A fishing reel is clamped to its rod by this part, which joins the reel's frame to a standard reel seat.

- Seat: 18 mm rod; it takes feet 60 to 64 mm long and 12 to 16 mm wide, with ends that slide under two hoods.
- Frame: two stainless posts, 5 mm in diameter, lie across the rod. Their axes are 4.3 mm above the rod's top line, one 13.25 mm ahead of the foot's middle and one 11.5 mm behind it.
- Load: 67 N of line pull forward, 47 mm above the rod, together with 144 N from the hand on a crank grip 87 mm to the side.
- Salt spray, bare hands, and a visible surface.
- 20,000 a year.

The line pull tips the frame: 67 N × 42.5 mm over posts 24.75 mm apart is 115 N up on one and down on the other. The hand on the crank rolls it harder still, with up to 144 N × 87 mm = 12.5 N m. The joint therefore needs area. I make the foot from 1.2 mm stainless 304, blanked, pressed in two draws, restruck and trimmed, and braze it to the posts.

A post on a flat pad would touch along a line. Two saddles, 1 mm deep and 10.5 mm long, give each post about 49 mm² of braze. The sheet under a saddle bulges down by the same amount, so the pad stands 1.6 mm above the rest of the foot; this leaves about 0.6 mm between the bulge and the rod. The pad's sides slope so that they can be pressed.

The underside follows the rod at 9 mm radius. The plan is 62 by 14.4 mm, narrowing to 11.8 mm at the tips to enter the hoods. Polishing comes after brazing, which discolours the steel.

The part in FreeCAD (millimetres):

```python
"""Foot. y runs along the rod from the foot's middle, with the front at -y; z = 0 is the pad's top, 2.8 mm above the rod's top line."""

from math import cos, radians, sin

import FreeCAD as App
import Part
from FreeCAD import Vector


def polar(radius, angle):
    return radius * cos(radians(angle)), radius * sin(radians(angle))


POST_D = 5
LOW_POST = polar(26.5, 240)
FOOT_POST = (11.5, LOW_POST[1])
FOOT_L, FOOT_W, FOOT_TIP_W, FOOT_H, FOOT_T, ROD_D = 62, 14.4, 11.8, 5.7, 1.2, 18  # mates with a size 18 reel seat
PAD_L, PAD_W, PAD_H, SADDLE = 33, 10.5, 1.6, 1  # the posts lie in two saddles of the pad


def rounded_rect(width, length, radius, z):
    x, y = width / 2 - radius, length / 2 - radius
    arcs = [
        Part.makeCircle(radius, Vector(cx, cy, z), Vector(0, 0, 1), start, start + 90)
        for cx, cy, start in ((x, y, 0), (-x, y, 90), (-x, -y, 180), (x, -y, 270))
    ]
    edges = []
    for arc, following in zip(arcs, arcs[1:] + arcs[:1]):
        start = arc.valueAt(arc.LastParameter)
        end = following.valueAt(following.FirstParameter)
        edges += [arc, Part.makeLine(start, end)]
    return Part.Wire(edges)


def foot_form(inset=0):
    """The solid under the foot's top face, or under the face that lies inset below it."""
    form = Part.makeCylinder(
        ROD_D / 2 + FOOT_T - inset,
        FOOT_L + 10,
        Vector(0, FOOT_L / 2 + 5, -PAD_H - FOOT_T - ROD_D / 2),
        Vector(0, -1, 0),
    )
    sections = [
        rounded_rect(
            PAD_W + 0.8 * drop - 1.6 * inset,
            PAD_L + 4.2 * drop - 0.4 * inset,
            2 + 0.6 * (drop - inset),
            -inset - drop,
        )
        for drop in (0, 5.5)
    ]
    pad = Part.makeLoft(sections, True)  # the pad that the posts lie on
    saddles = [
        Part.makeCylinder(
            POST_D / 2 + 0.03 + inset,
            FOOT_W,
            Vector(-FOOT_W / 2, y, POST_D / 2 - SADDLE),
            Vector(1, 0, 0),
        )
        for y, _ in (LOW_POST, FOOT_POST)
    ]
    form = form.fuse(pad)
    for saddle in saddles:
        form = form.cut(saddle)
    return form


FOOT_PLAN = [
    (FOOT_W / 2, 21),
    (FOOT_TIP_W / 2, FOOT_L / 2),
    (-FOOT_TIP_W / 2, FOOT_L / 2),
    (-FOOT_W / 2, 21),
    (-FOOT_W / 2, -21),
    (-FOOT_TIP_W / 2, -FOOT_L / 2),
    (FOOT_TIP_W / 2, -FOOT_L / 2),
    (FOOT_W / 2, -21),
]

plan = Part.makePolygon([Vector(x, y, 0) for x, y in FOOT_PLAN + FOOT_PLAN[:1]])
outline = Part.Face(plan).extrude(Vector(0, 0, -FOOT_H))
for corner_y, radius in ((21, 20), (FOOT_L / 2, 2)):
    # only the upright edges have their middle at half the height
    corners = [
        edge
        for edge in outline.Edges
        if abs(edge.CenterOfMass.z + FOOT_H / 2) < 0.001
        and abs(abs(edge.CenterOfMass.y) - corner_y) < 0.001
    ]
    outline = outline.makeFillet(radius, corners)

result = foot_form().cut(foot_form(FOOT_T)).common(outline).removeSplitter()
Part.show(result)
```
